Frame from elbow to gripper of a toy robot arm. Datum: elbow axis and middle plane; x forward, y to the far side, z up.

- Two servos: body 22.5 x 12 mm, output 6 mm from the lead end, ears 16.4 to 18.6 mm from the bottom, holes 27.8 mm apart.
- Elbow servo: output to +y on the axis, bottom at y -9.6, lead end rearward.
- Claw servo: output up at x 74.4, y 9.1, bottom at z -20.4, lead end forward. Its 8 x 2.5 mm plug passes back through the frame.
- Idler finger: 5.8 mm axle at x 74.4, y -9.1, shoulders at z 6.6 and -6.8.
- Upper arm's near rail, y -21.5 to -24.5: 5.2 mm eye, 4.3 mm mouth. It fits 1.8 mm towards +y, mouth 95.5° up from forward.
- Elbow torque 0.10 N m at stall; low mass matters.
- Indoors; 200 a year.

Low mass calls for an open frame: 13.2 mm deep, walls of 2.1 mm, two cross webs, wide round the elbow servo and 32 mm across at the nose. PLA with 10% infill is stiff enough.

The elbow servo drops in from above, its ears against y 6.8. The claw servo enters from below, and its ears seat at z -1.8 under 8.4 mm of material, which takes pilots 6.8 mm deep. Windows 9.2 mm high in the webs pass the plug.

The idler's bore is 6 mm, reamed after printing, and uses the full 13.2 mm depth. The length limits the finger's tilt to 0.2 / 13.2, about 0.9°, and leaves 0.2 mm of end float.

On the near wall a headed stub, neck 4.8 mm, has flats 4.0 mm apart. The rail's mouth passes these, then moves on to the round neck. Printing top down gives the claw servo clean seats.

CAD program (CadQuery, mm):

```python
"""Forearm."""

import cadquery as cq

LEAN = 20.5             # upper arm back from upright
DIP = 35                # forearm under level
FIT = 0.25              # round a servo's case
RUN = 0.2               # round a pivot
LEAD_IN = 0.4
PILOT = 1.6             # for 2 mm tapping screws
PILOT_DEPTH = 6.8
SERVO_L, SERVO_W = 22.5, 12
SERVO_NOSE = 6          # output axis to the lead's end
SERVO_TAIL = SERVO_L - SERVO_NOSE
SERVO_MID = SERVO_NOSE - SERVO_L / 2
EAR_PITCH = 27.8
EAR_LOW = 16.4
EARS = [SERVO_MID + s * EAR_PITCH / 2 for s in (1, -1)]
BAY_Y = -9.6            # bottom of the servo
SEAT_Y = BAY_Y + EAR_LOW
WALL, SIDE, FORK_Y = 2.1, 19.3, 24.5
PIN_D, PIN_HEAD, PIN_HEAD_T, PIN_EDGE = 4.8, 7.2, 2, 0.5
PIN_PLAY, PIN_BORE = 0.3, 2
PIN_END = FORK_Y + PIN_PLAY + PIN_HEAD_T
PIN_FLATS, SHIFT = 4, 1.8       # a hook passes its stub's flats while the arm stands so far off its horn
HOOK_TURN = 40
FORE_H = 13.2
FORE_REAR, FORE_NOSE, FORE_WAIST, NOSE_CORNER = -12.2, 86, 16, 3
FORE_CRANK = (28.9, 33.9)
WEB_T, WEBS = 1.8, (21.7, 50.9)
FORE_BLOCK = -1
BAR_H = 2               # over and under the lead windows
FORE_BLEND = 0.8
CLAW_X, CLAW_Y, CLAW_SEAT = 74.4, 9.1, -1.8
IDLER_BORE = 6
IDLER_BOSS = 9.2


def block(x, y, z):
    """A box between two values on each axis."""
    size = (x[1] - x[0], y[1] - y[0], z[1] - z[0])
    return cq.Workplane("XY").box(*size, centered=False).translate((x[0], y[0], z[0]))


def across(y, z=0):
    """The plane square to y, with x along x and its normal along +y."""
    return cq.Plane(origin=(0, y, z), xDir=(1, 0, 0), normal=(0, 1, 0))


def outline(points):
    """A plan as deep as the frame."""
    return cq.Workplane("XY", origin=(0, 0, -FORE_H / 2)).polyline(points).close().extrude(FORE_H)


def lead_in(mouth, length, width):
    """Chamfers the mouth of a square pocket, which lies under that plane."""
    return (
        cq.Workplane(mouth)
        .rect(length + 2 * LEAD_IN, width + 2 * LEAD_IN)
        .workplane(offset=-LEAD_IN)
        .rect(length, width)
        .loft()
    )


def pivot_stub(mouth):
    """Headed stub on the near wall. The hook, whose mouth points that way, passes its flats; once the arm is on its horn, it stands on the round neck and can't come off."""
    end, half = SHIFT - FORK_Y - RUN, PIN_FLATS / 2
    flat = (
        cq.Workplane("YZ", origin=(-PIN_D / 2, 0, 0))
        .polyline([(-SIDE, half), (end, half), (end - LEAD_IN, PIN_D / 2), (-SIDE, PIN_D / 2)])
        .close()
        .extrude(PIN_D)
    )
    base = across(-PIN_END)
    head = cq.Workplane(base).circle(PIN_HEAD / 2).extrude(PIN_HEAD_T).edges("<Y").fillet(PIN_EDGE)
    neck = cq.Workplane(base).circle(PIN_D / 2).extrude(PIN_END - SIDE)
    bore = cq.Workplane(base).circle(PIN_BORE / 2).extrude(PIN_END - SIDE)
    stub = head.union(neck).cut(bore)
    for side in (0, 180):
        stub = stub.cut(flat.rotate((0, 0, 0), (0, 1, 0), mouth + side))
    return stub


top, depth = FORE_H / 2, (-FORE_H / 2, FORE_H / 2)
inner, waist = SIDE - WALL, FORE_WAIST - WALL
rear, front = CLAW_X - SERVO_TAIL - FIT, CLAW_X + SERVO_NOSE + FIT
pocket = CLAW_Y - SERVO_W / 2 - FIT
rib = pocket - WALL
crank = lambda s, a, b: [(FORE_CRANK[0], s * a), (FORE_CRANK[1], s * b)]

# Frame
arm = outline([
    (FORE_REAR, -SIDE), *crank(-1, SIDE, FORE_WAIST), (FORE_NOSE - NOSE_CORNER, -FORE_WAIST), (FORE_NOSE, NOSE_CORNER - FORE_WAIST),
    (FORE_NOSE, FORE_WAIST), *crank(1, SIDE, FORE_WAIST)[::-1], (WEBS[0], SIDE), (WEBS[0], SEAT_Y), (FORE_REAR, SEAT_Y),
])

# Elbow servo's bay, with a block under each ear
arm = (
    arm.cut(block((FORE_REAR + WALL, WEBS[0]), (-inner, FORE_BLOCK), depth))
    .cut(block((-SERVO_NOSE - FIT, SERVO_TAIL + FIT), (FORE_BLOCK, SEAT_Y), depth))
    .cut(lead_in(cq.Plane(origin=(-SERVO_MID, (BAY_Y + SEAT_Y) / 2, top)), SERVO_L + 2 * FIT, SEAT_Y - BAY_Y))
)

# Open bays ahead of it
middle = outline([
    (WEBS[0] + WEB_T, -inner), *crank(-1, inner, waist), (WEBS[1], -waist),
    (WEBS[1], waist), *crank(1, inner, waist)[::-1], (WEBS[0] + WEB_T, inner),
]).edges("|Z").fillet(FORE_BLEND)
nose = outline([
    (WEBS[1] + WEB_T, -waist), (FORE_NOSE - NOSE_CORNER - 1, -waist), (FORE_NOSE - WALL, NOSE_CORNER - FORE_WAIST + 1),
    (FORE_NOSE - WALL, rib), (WEBS[1] + WEB_T, rib),
]).edges("|Z").fillet(FORE_BLEND)
arm = arm.cut(middle).cut(nose)

# Windows for the claw's lead
for x, y in zip(WEBS, ((-inner, FORE_BLOCK), (-waist, rib))):
    arm = arm.cut(block((x - FORE_BLEND, x + WEB_T + FORE_BLEND), y, (BAR_H - top, top - BAR_H)))

# Claw servo's pocket, open to the far side, and the seats of its ears
claw_mouth = cq.Plane(
    origin=(CLAW_X + SERVO_MID, (pocket + FORE_WAIST) / 2 + LEAD_IN, CLAW_SEAT), xDir=(1, 0, 0), normal=(0, 0, -1)
)
arm = (
    arm.cut(block((rear, front), (pocket, FORE_WAIST), depth))
    .cut(block((WEBS[1] + WEB_T, FORE_NOSE), (pocket, FORE_WAIST), (-top, CLAW_SEAT)))
    .cut(lead_in(claw_mouth, front - rear, FORE_WAIST - pocket))
)

# The idler finger's bearing, as long as the frame is deep, tied to the near wall and the rib
arm = (
    arm.union(block((CLAW_X - IDLER_BOSS / 2, CLAW_X + IDLER_BOSS / 2), (-waist, -CLAW_Y), depth))
    .union(block((CLAW_X - WEB_T / 2, CLAW_X + WEB_T / 2), (-CLAW_Y, rib), depth))
    .union(cq.Workplane("XY", origin=(CLAW_X, -CLAW_Y, -top)).circle(IDLER_BOSS / 2).extrude(FORE_H))
    .copyWorkplane(cq.Workplane("XY", origin=(CLAW_X, -CLAW_Y, top)))
    .pushPoints([(0, 0)])
    .cskHole(IDLER_BORE, IDLER_BORE + 2 * LEAD_IN, 90)
)

# Pilots for the ear screws
claw_seat = cq.Plane(origin=(CLAW_X, CLAW_Y, CLAW_SEAT), xDir=(1, 0, 0), normal=(0, 0, -1))
arm = (
    arm.copyWorkplane(cq.Workplane(claw_seat))
    .pushPoints([(x, 0) for x in EARS])
    .cskHole(PILOT, PILOT + 2 * LEAD_IN, 90, PILOT_DEPTH)
    .copyWorkplane(cq.Workplane(across(SEAT_Y)))
    .pushPoints([(-x, 0) for x in EARS])
    .cskHole(PILOT, PILOT + 2 * LEAD_IN, 90, PILOT_DEPTH)
)

arm = arm.union(pivot_stub(-HOOK_TURN - LEAN - DIP))

result = arm
```
